- Front shell of a hand-held pipette's head; 3,000 a year.
- Datum: centre line, head's lower end (y 0), joint with rear shell (z 0).
- Rear shell: 38.6 x 69.5 mm, 1 mm lip inside the rim; three 2.2 mm tapping screws at (±9.5, 5.5), (0, 35.1) clamp a board, front at z 2.4.
- Pane 31 x 17.5 x 0.5 mm at (0, 54.5); view 27.5 x 14.
- Keys 11.5 x 5 mm at (±9.2, 31.1 and 39.1), tops at z 10.7.
- Two triggers, 17.8 mm wide, y 10.9 to 23, backs at z 8.3, stopping after 1 mm. Pegs 1.4 mm at y 22, ±3.5 from their middles, on 15 x 1.7 mm roots that reach back to z 7; 7 x 3 mm rubber stubs below at (±9.2, 13.3).
- Grip: radius 14 about z 0, 8.8 about z 15.5; rim at y -10.5, falling 1 in 6 forwards. A thumb button slides inside it, beyond z 9.8.
- Openings: 2.4 mm contacts at x ±14.8 below, 7.4 mm socket above.
- 5 N presses; ethanol wipes.

Nearly every face here locates something, so the shell is one PC-ABS moulding with 1.6 mm walls (1.3 mm under the triggers, 0.9 mm beside them), parted at the rim.

The face lies at z 9.5, which leaves the keys 1.2 mm proud in openings with 0.3 mm of gap. A trough for the triggers has its floor at z 7.3. That is 1 mm under the paddles, so the floor itself is their stop. It is pierced for the rubber stubs and for the pegs, which can be headed over from behind.

The pane sits in a 0.5 mm recess from inside. Three 4.8 mm bosses with 1.75 mm pilot holes end at z 2.4, so the screws clamp the board against them. A rebate inside the rim takes the rear shell's lip.

Below the head, the shell carries on the grip's section. In front of the face only a 3.5 mm band remains, running round the thumb button along the sloping rim.

The part in CadQuery (millimetres):

```python
"""Bezel. Here y counts from the pipette's nozzle ends: the head's lower end, y 0 in the brief, is at y 212.5."""

from math import acos, cos, sin
import cadquery as cq

WALL = 1.6
DRAFT = 1
PLAY = 0.1
CORNER = 1
PILOT = 1.75
BOSS = 4.8
GRIP_Y, HEAD_Y = 130.5, 212.5
EGG = [(GRIP_Y, 11.8, 7.8, 22.8), (HEAD_Y, 14, 8.8, 24.3)]
SPIGOT_Y = 189
SEAM_Y, SEAM_SLOPE, BAND = 202, 1 / 6, 3.5
HEAD_HALF = 19.3
HEAD_CORNER = 279.5
HEAD_TOP = 282
FACE = 9.5
FACE_EDGE = 2
BACK_EDGE = 4
SCOOP_X, SCOOP_Y, SCOOP, SCOOP_LEAN = 15.2, 211.2, 9, 20  # the shoulders lean back, and blend into the neck
LAP = 1  # the back's lip inside the bezel's rim
WINDOW_Y, WINDOW, PANE, PANE_THICK = 267, (27.5, 14), (31, 17.5), 0.5
KEY_X = 9.2
KEY_ROWS = (251.6, 243.6)
KEY_SIZE = (11.5, 5)
KEYS = [(s * KEY_X, y) for y in KEY_ROWS for s in (-1, 1)]
MAT_Y = sum(KEY_ROWS) / 2
TRIGGER_Y, TRIGGER_TOP, TROUGH, TROUGH_HALF = 223.4, 235.5, 7.3, 18.3
ROOT_Y = 233.7
ROOT_HALF = 7.5
ROOT_Z = TROUGH - 0.3
PEG = 1.4
PEGS = [(s * 3.5, 234.55) for s in (-1, 1)]
TRIGGERS, STUB = [(s * KEY_X, 225.8) for s in (-1, 1)], (7, 3)  # the rubber stubs under the triggers
STAKES = [(x + u, y) for x, _ in TRIGGERS for u, y in PEGS]
FLAP_Z = TROUGH - 0.8 * WALL
BOARD_Z, BOARD_THICK = 1.2, 1.2
BOARD_TOP = BOARD_Z + BOARD_THICK
HEAD_SCREWS = [(-9.5, 218), (9.5, 218), (0, MAT_Y)]
CONTACT_X = 14.8
CONTACT = 2 * BOARD_Z


def across(y):
    """The plane square to the pipette's axis at y."""
    return cq.Plane(origin=(0, y, 0), xDir=(-1, 0, 0), normal=(0, 1, 0))


def pad(x0, x1, y0, y1, z0, z1, draft=DRAFT):
    """A rectangular pad or pocket that narrows from z0 to z1."""
    return (
        cq.Workplane("XY", origin=((x0 + x1) / 2, (y0 + y1) / 2, z0))
        .rect(abs(x1 - x0), abs(y1 - y0))
        .extrude(z1 - z0, taper=draft)
    )


def posts(places, d, z0, z1, draft=DRAFT):
    """Round bosses or holes that narrow from z0 to z1."""
    return (
        cq.Workplane("XY", origin=(0, 0, z0))
        .pushPoints(places)
        .circle(d / 2)
        .extrude(z1 - z0, taper=draft)
    )


def holes(places, d, z0, z1):
    return posts(places, d, z0, z1, draft=0)


def sideways(*corners):
    """A prism right across x, from (y, z) corners."""
    return cq.Workplane("YZ").polyline(corners).close().extrude(100, both=True)


def egg_sizes(y):
    return [a + (b - a) * (y - GRIP_Y) / (HEAD_Y - GRIP_Y) for a, b in zip(*EGG)][1:]


def egg(y, inset=0):
    """The grip's section at y."""
    rear, front, high = egg_sizes(y)
    centre = high - front
    lean = acos((rear - front) / centre)
    (x0, z0), (x1, z1) = [
        ((r - inset) * sin(lean), c + (r - inset) * cos(lean)) for r, c in ((rear, 0), (front, centre))
    ]
    return (
        cq.Workplane(across(y))
        .moveTo(-x0, z0)
        .threePointArc((0, inset - rear), (x0, z0))
        .lineTo(x1, z1)
        .threePointArc((0, high - inset), (-x1, z1))
        .close()
    )


def egg_body(y0, y1, inset=0):
    """The grip's form between two heights."""
    sections = [egg(y, inset).val() for y in (y0, y1)]
    return cq.Workplane(obj=cq.Solid.makeLoft(sections, True))


def seam(z, band=0):
    """A point of the slanted seam between grip and head."""
    return (SEAM_Y + band - SEAM_SLOPE * z, z)


def head_plan(inset):
    half = HEAD_HALF - inset
    low, high = HEAD_Y + inset, HEAD_CORNER - inset
    return (
        cq.Sketch()
        .segment((-half, high), (-half, low))
        .segment((-half, low), (half, low))
        .segment((half, low), (half, high))
        .arc((half, high), (0, HEAD_TOP - inset), (-half, high))
        .assemble()
        .vertices()
        .fillet(BACK_EDGE + 0.5 - inset)
    )


def head_body(high, edge, inset):
    """One half of the head's outer form, less inset all round."""
    return (
        cq.Workplane("XY")
        .placeSketch(head_plan(inset))
        .extrude(high - inset, taper=DRAFT)
        .faces(">Z")
        .edges()
        .fillet(edge - inset)
    )


def lap(play=0):
    """The lip along the inner half of the head's rim; with play, its rebate"""
    high = LAP + play
    outer = cq.Workplane("XY").placeSketch(head_plan((WALL + PLAY) / 2 - play)).extrude(high)
    inner = cq.Workplane("XY").placeSketch(head_plan(WALL + play)).extrude(high)
    # it ends beside the contacts
    gap = cq.Workplane("XY", origin=(0, HEAD_Y, 0)).rect(2 * (CONTACT_X + WALL - play), 10).extrude(high)
    return outer.cut(inner).cut(gap)


def bezel_body(inset):
    """The head's front with the neck and the band round the ejector button; with an inset, its open-ended room."""
    neck = sideways(
        seam(0, -inset),
        seam(30, -inset),
        seam(30, BAND),
        seam(FACE - inset, BAND),
        (HEAD_Y + 5, FACE - inset),
        (HEAD_Y + 5, 0),
    )
    trough = pad(
        -TROUGH_HALF,
        TROUGH_HALF,
        TRIGGER_Y - 0.6 - 0.8 * inset,
        TRIGGER_TOP + 0.2 + 0.8 * inset,
        FACE + 1,
        TROUGH - 0.8 * inset,
    )
    width = SCOOP + 2 * inset
    scoops = (
        cq.Workplane("XY", origin=(0, 0, FACE + 1))
        .pushPoints([(s * (SCOOP_X + 5), SCOOP_Y) for s in (-1, 1)])
        .slot2D(10 + width, width)
        .extrude(-(FACE + 2), taper=SCOOP_LEAN)
    )
    return (
        egg_body(SPIGOT_Y, HEAD_Y + 3, inset)
        .intersect(neck)
        .union(head_body(FACE, FACE_EDGE, inset))
        .cut(trough)
        .cut(scoops)
    )


def key_shape(more=0):
    """A key's barrel outline."""
    x, y = KEY_SIZE[0] / 2 + more, KEY_SIZE[1] / 2 + more
    side = y - 0.9
    return (
        cq.Sketch()
        .segment((x, -side), (x, side))
        .arc((x, side), (0, y), (-x, side))
        .segment((-x, side), (-x, -side))
        .arc((-x, -side), (0, -y), (x, -side))
        .assemble()
        .vertices()
        .fillet(1.2 + more)
    )


def head_ports(reach=1):
    """Openings at the parting for the two charging contacts and the socket."""
    contacts = (
        cq.Workplane(across(HEAD_Y - reach))
        .pushPoints([(s * CONTACT_X, 0) for s in (-1, 1)])
        .circle(CONTACT / 2)
        .extrude(reach + 3)
    )
    return contacts.union(pad(-3.7, 3.7, HEAD_TOP - 3, HEAD_TOP + reach, 0, BOARD_Z + 0.2, 3))


bezel = bezel_body(0).cut(bezel_body(WALL)).cut(lap(PLAY))

window = (
    cq.Workplane("XY", origin=(0, WINDOW_Y, FACE - WALL))
    .rect(*WINDOW)
    .extrude(WALL)
    .edges("|Z")
    .fillet(0.5)
)
bezel = bezel.cut(window)
for x, y in KEYS:
    bezel = bezel.cut(
        cq.Workplane("XY", origin=(x, y, FACE - WALL)).placeSketch(key_shape(0.3)).extrude(WALL)
    )

# seat of the pane
bezel = bezel.cut(
    cq.Workplane("XY", origin=(0, WINDOW_Y, FACE - WALL))
    .rect(PANE[0] + 0.3, PANE[1] + 0.3)
    .extrude(PANE_THICK)
)

stubs = (
    cq.Workplane("XY", origin=(0, 0, TROUGH))
    .pushPoints(TRIGGERS)
    .rect(STUB[0] + 0.6, STUB[1] + 0.8)
    .extrude(-WALL)
    .edges("|Z")
    .fillet(CORNER + 0.3)
)
bezel = bezel.cut(stubs)
for x, _ in TRIGGERS:  # grooves for the triggers' roots
    bezel = bezel.cut(
        pad(x - ROOT_HALF - PLAY, x + ROOT_HALF + PLAY, ROOT_Y, TRIGGER_TOP - PLAY, TROUGH, ROOT_Z)
    )

bezel = (
    bezel.cut(holes(STAKES, PEG + PLAY, FLAP_Z, ROOT_Z))
    .union(posts(HEAD_SCREWS, BOSS, FACE - WALL, BOARD_TOP))
    .cut(holes(HEAD_SCREWS, PILOT, BOARD_TOP, FACE - 1.2))
    .cut(head_ports())
)

result = bezel
```
